- Encloses the upper belt pulley of a stone saw, so that no hand or water gets in.
- Datum: the top of a steel deck, the front face of the slide behind it (depths count forward) and the pulley's middle.
- Pulley with belts: 133.4 mm across. Its axis is 204 mm above the deck and rises to 254 mm as the belts are tightened. With its end bolt it lies between 25 and 123 mm deep.
- Three belts, 36 to 90 mm deep, drop through an opening in the deck. It is 156 mm wide and runs from the slide to 109 mm deep.
- A separate shield closes the motor's side at 109 mm, and a separate flat plate, welded in between the walls, closes the top.
- The deck has M6 threads 95 mm to each side, 73 and 93 mm deep.
- Keep clear of an 18 mm hexagon nut, 120 mm to the left and 45 mm deep.
- Keep clear of two oil distributors on the slide, 12 mm deep and 95 mm above the deck. Six 4 mm oil lines run from them down through the rear of the opening.
- From 110 mm above the deck, bellows and a hood stand 9 mm ahead of the slide.
- Wet grit outside. It comes off when belts are changed. 40 a year.

With the front and the top closed by others, three walls remain: a U in plan. I laser-cut it from 2 mm DC01, bend it, and powder-coat it once the top plate is welded in.

Outside it is 160 mm wide, so the inside matches the 156 mm opening and leaves 11 mm beside the pulley. The back wall stands 13 mm ahead of the slide, 1 mm clear of the oil distributors and 4 mm clear of the hood, and the end bolt clears it by 10 mm. At full belt tension the pulley's top reaches 254 + 67 = 321 mm. I make the walls 330 mm high, which leaves 7 mm under a 2 mm top plate.

Both side walls end in a foot turned outward, with two 6.6 mm holes, so all four screws are reached from above. The feet stop 106 mm from the middle, almost 4 mm short of the nut's corner. The back wall and its corners end 2 mm above the deck, on a sealing strip.

The cover keeps hands and water out only if the deck is closed behind it. An opening that runs back to the slide leaves a 13 mm strip open there, and a finger that comes in from the side finds the belts 23 mm further on; a gap that wide needs 120 mm (ISO 13857). So I ask the deck's designer to start the opening 22 mm ahead of the slide, which leaves 14 mm to the belts, and to weld the bar of deck that remains to the slide along its whole length. A slot of 20 x 6 mm in this bar, 63 mm to each side and 8 mm deep, takes three oil lines, and is sealed round them with silicone.

The oil lines then pass behind the cover, and the back wall needs no gap for them. It presses on a self-adhesive strip of EPDM foam, 10 x 3 mm and 170 mm long, which is stuck on the deck against the ends of the feet, 11 to 21 mm deep, and is squeezed to 2 mm. A strip that is torn is replaced when the belts are changed. For bending, a 1 mm slit parts each foot from the corner behind it; both slits are welded shut when the top plate is welded in.

The part in CadQuery (millimetres):

```python
"""Belt cover. z = 0 is the deck's top and x = 0 the pulley's middle; forward is -y, and the slide's front face lies at y = -197."""

import cadquery as cq

SHEET = 2
CLEARANCE = {3: 3.4, 4: 4.5, 5: 5.5, 6: 6.6, 8: 9, 10: 11, 12: 13.5, 16: 17.5}
BELT_COVER_X, BELT_COVER_YS, BELT_COVER_H = 80, (-306, -210), 330
BELT_COVER_HOLES = [(x, y) for x in (-95, 95) for y in (-290, -270)]
INNER_R = 1.25 * SHEET
OUTER_R = INNER_R + SHEET


def channel(x, front, back, bottom, top):
    """Sheet bent to a U that is open to the front."""
    return (
        cq.Workplane("XY", origin=(0, 0, bottom))
        .polyline([
            (x, front), (x, back), (-x, back), (-x, front),
            (SHEET - x, front), (SHEET - x, back - SHEET), (x - SHEET, back - SHEET), (x - SHEET, front),
        ])
        .close()
        .extrude(top - bottom)
        .edges("|Z").edges(">>Y[-2]").fillet(INNER_R)
        .edges("|Z").edges(">Y").fillet(OUTER_R)
    )


x, (front, back) = BELT_COVER_X, BELT_COVER_YS
cover = channel(x, front, back, 8, BELT_COVER_H)
cover = cover.union(channel(x, back - 7, back, SHEET, 8))  # down to the foam strip; the slits beside the feet are welded shut after bending

foot = (
    cq.Workplane("XZ", origin=(0, back - 8, 0))
    .moveTo(x - SHEET, 20)
    .lineTo(x - SHEET, OUTER_R)
    .tangentArcPoint((x + INNER_R, 0), relative=False)
    .lineTo(x + 26, 0)
    .lineTo(x + 26, SHEET)
    .lineTo(x + INNER_R, SHEET)
    .tangentArcPoint((x, OUTER_R), relative=False)
    .lineTo(x, 20)
    .close()
    .extrude(back - 8 - front)
)
cover = cover.union(foot).union(foot.mirror("YZ"))

holes = cq.Workplane("XY").pushPoints(BELT_COVER_HOLES).circle(CLEARANCE[6] / 2).extrude(SHEET)
result = cover.cut(holes)
```
